The tray hangs under a drone and carries its battery on the underside. Datum: the tray's centre, x lengthwise.

- Above it, four clamps stand at x ±72, y ±40 mm, each with a foot 7 × 26 mm and two M3 bolts at y ±31 and ±49.
- The clamps hold two 12 mm bars along x at y ±40, their axes 8 mm above the tray's top. Between the clamps customers hang a camera carrier on the bars, which needs 9 mm clear round each axis.
- The pack is 148 × 49 × 33 mm and 520 g, held by two straps 20 mm wide and 1.5 mm thick.
- Four screws with 5.7 mm heads, above the tray at x ±60, y ±20, must be reached from below with the tray in place.

Design for 30 N downward through the straps, which is about twice the pack's weight at 3 g. Mass matters. 200 a year.

With 200 a year and a flat job, I rout it from 2 mm phenolic laminate.

The carrier's clearance gives the outline. Between the clamps the tray is 68 mm wide, so its edge stays 10 mm from the bars' axes. At each end a cross bar, 14 × 108 mm, reaches out under the clamps.

Four strap slots, 3 mm wide and 23 mm long, lie at x ±34 with their inner edges level with the pack's sides, so the straps pull straight down. Three 26 mm windows save mass.

The weakest section is at the straps, where a window and two slots leave 36 mm of width. Each strap pulls 15 N, 38 mm from the clamps: 15 × 38 / 24 mm³ = 24 MPa, which the laminate carries easily.

Four 9 mm holes let a driver through to the screws above, with room round their heads.

CAD program (OpenSCAD, mm):

```openscad
// Battery tray.

$fn = 96;

PLATE = 2;
BOLT_CLEAR = 3.4;
EDGE = 0.3;  // lead-in chamfer
POST_X = 60;
POST_Y = 20;
RAIL_Y = 40;
RAIL_CLAMP_X = 72;
RAIL_BOLT_PITCH = 18;
// width of a cross bar, half the width between them, corner radius
DECK_END = 14;
DECK_WAIST = 34;
DECK_CORNER = 5;
DECK_WINDOW_D = 26;
DECK_WINDOW_PITCH = 34;
ACCESS_D = 9;
BATTERY_W = 49;
STRAP_W = 20;
STRAP_X = 34;
STRAP_SLOT = 3;
BOTH = [1, -1];
eps = 0.01;

function corners(x, y) = [for (i = BOTH, j = BOTH) [i * x, j * y]];

POSTS = corners(POST_X, POST_Y);
RAIL_CLAMPS = corners(RAIL_CLAMP_X, RAIL_Y);
RAIL_BOLTS = [for (p = RAIL_CLAMPS, s = BOTH) p + [0, s * RAIL_BOLT_PITCH / 2]];

module outline() {
    bar = 2 * RAIL_Y + RAIL_BOLT_PITCH + 2 * DECK_CORNER;
    // inner corners, then outer corners
    offset(r = -DECK_CORNER) offset(delta = DECK_CORNER)
        offset(r = DECK_CORNER) offset(delta = -DECK_CORNER) {
            square([2 * RAIL_CLAMP_X, 2 * DECK_WAIST], center = true);
            for (s = BOTH)
                translate([s * RAIL_CLAMP_X, 0])
                    square([DECK_END, bar], center = true);
        }
}

module bolt_hole() {
    translate([0, 0, -eps])
        cylinder(d = BOLT_CLEAR, h = PLATE + 2 * eps);
    translate([0, 0, PLATE - EDGE])
        cylinder(r1 = BOLT_CLEAR / 2, r2 = BOLT_CLEAR / 2 + EDGE + eps, h = EDGE + eps);
}

// A waisted plate with a cross bar at each end for the rail clamps.
module deck() {
    difference() {
        linear_extrude(PLATE)
            difference() {
                outline();
                for (i = [-1:1])
                    translate([i * DECK_WINDOW_PITCH, 0])
                        circle(d = DECK_WINDOW_D);
            }
        for (at = RAIL_BOLTS)
            translate(at) bolt_hole();
    }
}

module strap_slot() {
    hull()
        for (s = BOTH)
            translate([s * STRAP_W / 2, 0])
                circle(d = STRAP_SLOT);
}

difference() {
    deck();
    translate([0, 0, -eps])
        linear_extrude(PLATE + 2 * eps) {
            for (at = POSTS)
                translate(at) circle(d = ACCESS_D);  // the driver reaches the screws above the tray through these
            for (at = corners(STRAP_X, (BATTERY_W + STRAP_SLOT) / 2))
                translate(at) strap_slot();
        }
}
```
